- The collar at the front of a fret saw's wooden handle. It keeps the wood from splitting when a barbed steel tang is driven in, and helps to stop the tang turning.
- Datum: the handle's front shoulder, 21.5 mm across; distances run forward along the axis.
- Wooden spigot: 17.1 mm across, 11 mm long, with a 1 mm chamfer at its front. Next to the shoulder it has a groove 2 mm wide and 16.2 mm across.
- Tang: 9 × 2 mm, centred on the axis. A rib on one face is 6 mm wide at its root and reaches 2.5 mm from the tang's mid-plane. The tang's shoulder comes to rest at 11.5 mm.
- Loads: the wood's outward push, a twist of 0.5 N m, and strokes of 60 N that must not work the collar off.
- It is in view and touched by damp fingers.
- 30,000 a year.

A closed cup does this better than a plain ring, because its end wall can key the tang. I deep draw it from 0.5 mm DC01, a soft drawing steel, and nickel plate it against damp fingers.

The outside is 18 mm, so the bore is 17 mm and the spigot goes in with 0.1 mm of squeeze. The cup is 11 mm long. Its end wall sits between the spigot and the tang's shoulder, and its open end stops 0.5 mm short of the handle, so the two never fight over which seats first.

The end wall is pierced after drawing. The slot is 9.2 × 2.2 mm, 0.1 mm clear of the tang all round, with a 6.6 mm round opening in the middle that lets the rib through.

After fitting, the last 1.4 mm of the rim is rolled in by 0.4 mm to the bottom of the groove, which locks the collar on. The outer edge of the end has a 1.7 mm radius, which suits the draw.

The part in CadQuery (millimetres):

```python
"""Ferrule, as fitted. z = 0 is the outer face of its closed end, 11.5 mm forward of the handle's shoulder; z runs back toward the handle."""

import cadquery as cq

TIP = 7  # tang's lower edge, below the clamp bolt at the rear of the saw's frame
HANDLE_DROP = 2.5  # handle's axis, below the same bolt; the tang reaches as far above this axis as below it
SHANK_W = 2 * (TIP - HANDLE_DROP)
TANG_T = 2
FERRULE_D = 18
FERRULE_L = 11
FERRULE_R = 1.7
FERRULE_T = 0.5
KEY_W, KEY_T, KEY_D = SHANK_W + 0.2, TANG_T + 0.2, 6.6  # slot that keys the tang, opened in the middle for its rib
RIM_L, RIM_IN, RIM_R = 1.4, 0.4, 1  # rim, rolled into the spigot's groove after fitting


def rounded(corners):
    """A face through corners (x, y, radius)."""
    points = [c[:2] for c in corners]
    face = cq.Sketch().polygon(points + points[:1])
    for x, y, radius in corners:
        if radius:
            face.reset().vertices(cq.selectors.NearestToPointSelector((x, y, 0))).fillet(radius)
    return face.reset()


def keyhole(depth):
    slot = cq.Workplane("XY").rect(KEY_W, KEY_T).extrude(depth)
    return slot.union(cq.Workplane("XY").circle(KEY_D / 2).extrude(depth))


rolled = True

outer, inner = FERRULE_D / 2, FERRULE_D / 2 - FERRULE_T
rim, blend = (RIM_IN, RIM_R) if rolled else (0, 0)
profile = rounded([(0, 0, 0), (outer, 0, FERRULE_R), (outer, FERRULE_L - RIM_L, blend), (outer - rim, FERRULE_L, 0),
                   (inner - rim, FERRULE_L, 0), (inner, FERRULE_L - RIM_L, blend), (inner, FERRULE_T, FERRULE_R - FERRULE_T), (0, FERRULE_T, 0)])
ferrule = (
    cq.Workplane("XZ")
    .placeSketch(profile)
    .revolve(360, (0, 0, 0), (0, 1, 0))
    .cut(keyhole(FERRULE_T))
)

result = ferrule
```
